Inside a terrarium, a low glass wall keeps the soil back from an air chamber in front of it. We need a part that covers the wall's upper edge and holds the rear edge of the vent sheet that roofs the chamber.

Datum: the wall's top edge and its front face. The wall is 4 mm thick and runs between side panes 592 mm apart. The vent sheet is 1 mm thick and lies level, its underside 1.5 mm below the datum. Its rear edge ends 2.3 mm in front of the wall, and its holes begin 12.1 mm in front; these must stay open.

Keepers rest a forearm here: 100 N down over 80 mm, at any point of the part. Damp soil lies against the back, and the air goes from 20 to 40 °C. Quantity: 3,000 a year.

A channel over the glass with a slot on its front is the same section from end to end, so this is a PVC extrusion, sawn to 591 mm. Soil and water do not attack it, and 0.5 mm at each end lets it grow.

The channel is 4.8 mm wide inside, which leaves 0.4 mm of glue on each face of the wall. Its legs reach 6.5 mm down the glass. Toward the front, two ledges 4.5 mm long form a slot 1.5 mm high. The sheet lies 4.1 mm deep on the lower ledge, with 0.5 mm above it for glue and easy entry. The ledges end 6.4 mm in front of the wall, clear of the holes.

All walls are 1.5 mm. A forearm on the tip of the upper ledge bends the web at the glass to 100 × 6.4/(80 × 1.5²/6) = 21 MPa, under half of PVC's yield. The edges under the arm are rounded to 0.4 mm.

CAD program (CadQuery, mm):

```python
"""Barrier cap. A channel with a slot toward the front. Origin: the channel's front, level with the barrier's top."""

import cadquery as cq

LENGTH = 600
GLASS = 4  # thickness of the wall and the side panes
BOND = 0.5  # silicone between two panes
INSIDE = LENGTH - 2 * GLASS
SPAN = INSIDE - 2 * BOND  # all that stands between the sides
RAIL_WALL, RAIL_R = 1.5, 0.4
PLAY = 0.4  # each side of a pane
GROOVE = GLASS + 2 * PLAY
LEG_PITCH = GROOVE + RAIL_WALL  # the legs that straddle a fixed pane
CAP_H = 8  # barrier cap
SLOT, LEDGE = 1.5, 4.5  # take the front vent's edges

section = [
    (-LEDGE, RAIL_WALL),
    (LEG_PITCH + RAIL_WALL, RAIL_WALL),
    (LEG_PITCH + RAIL_WALL, RAIL_WALL - CAP_H),
    (LEG_PITCH, RAIL_WALL - CAP_H),
    (LEG_PITCH, 0),
    (RAIL_WALL, 0),
    (RAIL_WALL, RAIL_WALL - CAP_H),
    (0, RAIL_WALL - CAP_H),
    (0, -SLOT - RAIL_WALL),
    (-LEDGE, -SLOT - RAIL_WALL),
    (-LEDGE, -SLOT),
    (0, -SLOT),
    (0, 0),
    (-LEDGE, 0),
]

cap = (
    cq.Workplane("YZ")
    .polyline(section)
    .close()
    .extrude(SPAN / 2, both=True)
    .edges("|X")
    .fillet(RAIL_R)
)

result = cap
```
